The front end of an air bellows on a glove finger needs an airtight end piece, right over the wearer's fingertip. From the middle of the last clip, on the cloth's top, the bellows' axis lies 11.5 mm up. Its plain end has a 10 mm bore and stops 3 mm in front of that datum, flush with the clip, which is 17.4 mm wide and 20.2 mm high with a round top and 0.3 mm chamfers round its edges. The cloth under it begins to fall away about 10 mm in front of the datum. Air inside swings from -65 to +130 kPa, and the piece gets knocked against tables and cups. The yearly number is 100,000.

This piece only has to plug a 10 mm bore and survive knocks, so it is kept short: a closed ABS moulding that stands 3.5 mm in front of the clip.

Its outline equals the clip's, 17.4 mm wide, so the two read as one block, with no more between them than the 0.3 mm groove that the clip's chamfer leaves. The front edges have a 0.3 mm chamfer. The shell is hollow, with 1.2 mm sides and a 1.5 mm end wall, which avoids the deep sink marks of a solid block. A faint ring can still show on the front: the spigot's root is 1.35 mm thick, 90% of the end wall, where about 60% would keep the face clean. It harms neither seal nor strength.

A spigot with a 1.2 mm wall runs 5 mm back into the bellows, under the clip, and is bonded there. The end wall closes it. Air at 130 kPa pushes with 0.13 x 78.5 = 10 N; over 4 mm of full diameter the bond carries about 0.08 MPa. One core forms both the hollow and the spigot, so the tool needs no slides.

The part in CadQuery (millimetres):

```python
"""Tip cap."""

import cadquery as cq

AXIS_H = 11.5
LAND_R = 5.5
BAY_WALL, BOND = 0.5, 0.05  # TPU, 85 Shore A
CLIP_W = 17.4
CLIP_L = 6
TIP_CAP_L = 3.5
CAP_WALL = 1.5
SPIGOT_L = 5
BORE_R = LAND_R - BAY_WALL


def make_tip_cap():
    """A shell that stands against an end clip. Its spigot is bonded in the tube's land, under that clip."""
    mouth = cq.Workplane("YZ", origin=(CLIP_L / 2, 0, 0))
    floor, nose = CLIP_L / 2 + TIP_CAP_L - CAP_WALL, CLIP_L / 2 - SPIGOT_L
    outer, inner = BORE_R - BOND, BORE_R - BOND - 1.2
    half, corner = CLIP_W / 2, 0.5
    shell = (
        mouth.moveTo(corner - half, 0)
        .lineTo(half - corner, 0)
        .tangentArcPoint((half, corner), relative=False)
        .lineTo(half, AXIS_H)
        .threePointArc((0, AXIS_H + half), (-half, AXIS_H))
        .lineTo(-half, corner)
        .tangentArcPoint((corner - half, 0), relative=False)
        .close()
        .extrude(TIP_CAP_L, taper=0.6)
        .faces(">X")
        .edges()
        .chamfer(0.3)
    )
    wall = 1.2
    pocket = (
        mouth.moveTo(wall - half, wall)
        .lineTo(half - wall, wall)
        .lineTo(half - wall, AXIS_H)
        .threePointArc((0, AXIS_H + half - wall), (wall - half, AXIS_H))
        .close()
        .extrude(TIP_CAP_L - CAP_WALL, taper=0.6)
    )
    spigot = (
        cq.Workplane("XY", origin=(0, 0, AXIS_H))
        .polyline([(floor, inner - 0.1), (floor, outer + 0.05), (nose + 1, outer - 0.05), (nose, outer - 0.55), (nose, inner)])
        .close()
        .revolve(360, (0, 0, 0), (1, 0, 0))
    )
    return shell.cut(pocket).union(spigot)


result = make_tip_cap()
```
